Between a blade motor and the plastic disc that carries a mower's blades there has to be a coupling that runs at 3,600 rpm in both directions, with up to 0.45 N m. The motor shaft points down from a 10 mm shoulder: 8 mm in diameter, 11 mm long, with a 2 × 2 × 8 mm parallel key and an M4 thread in its end for a screw and a 12 mm washer. The disc's seat lies 9 mm below the shoulder and has a 12.1 mm centre hole and three 4.4 mm screw holes at a radius of 11 mm; wet grass surrounds it all, and 8,000 are needed a year.

The disc's run depends on this part, so pilot, seat and bore are turned in one chucking, from 6061-T6 bar that stands up to wet grass. The flange is 32 mm across and 9 mm thick, which brings the disc to its level. A 12 mm pilot below it centres the disc.

The hub is 11.5 mm long, 0.5 mm more than the shaft. The end washer therefore bears on the hub, not on the shaft, and draws it tight against the shoulder.

At 0.45 N m the key pushes with 0.45 / 0.004 = 112 N, about 23 MPa on its side in the hub. The keyway is broached right through and leaves 0.9 mm of wall at the pilot, measured at its corners. It lies midway between two of the three M4 threads, which run through the flange so that they can be tapped without a blind end.

CAD program (CadQuery, mm):

```python
"""Disc hub, the way up it is fitted: the shaft's shoulder is at z = 61, the disc's seat at z = 52."""

import cadquery as cq

SHAFT_D = 8
KEY_W = 2
KEYWAY = 5
DISC_SEAT = 52
DISC_SCREW_R = 11

HUB_PILOT, HUB_R, HUB_TOP, HUB_LOW = 12, 16, DISC_SEAT + 9, DISC_SEAT - 2.5


def hub_outline():
    """From the pilot to the top."""
    pilot = HUB_PILOT / 2
    return [(pilot - 0.4, HUB_LOW), (pilot, HUB_LOW + 0.4), (pilot, DISC_SEAT), (HUB_R - 0.4, DISC_SEAT), (HUB_R, DISC_SEAT + 0.4), (HUB_R, HUB_TOP)]


r = SHAFT_D / 2
piece = (
    cq.Workplane("XZ")
    .polyline([(r, HUB_LOW), *hub_outline(), (r + 0.4, HUB_TOP), (r, HUB_TOP - 0.4)])
    .close()
    .revolve(360, (0, 0), (0, 1))
)
disc_bolts = (
    cq.Workplane("XY", origin=(0, 0, HUB_LOW))
    .polarArray(DISC_SCREW_R, 60, 360, 3)
    .circle(4 / 2)
    .extrude(HUB_TOP - HUB_LOW)
)
keyway = (
    cq.Workplane("XY", origin=(0, 0, HUB_LOW))
    .center(KEYWAY / 2, 0)
    .rect(KEYWAY, KEY_W)
    .extrude(HUB_TOP - HUB_LOW)
)

result = piece.cut(disc_bolts).cut(keyway)
```
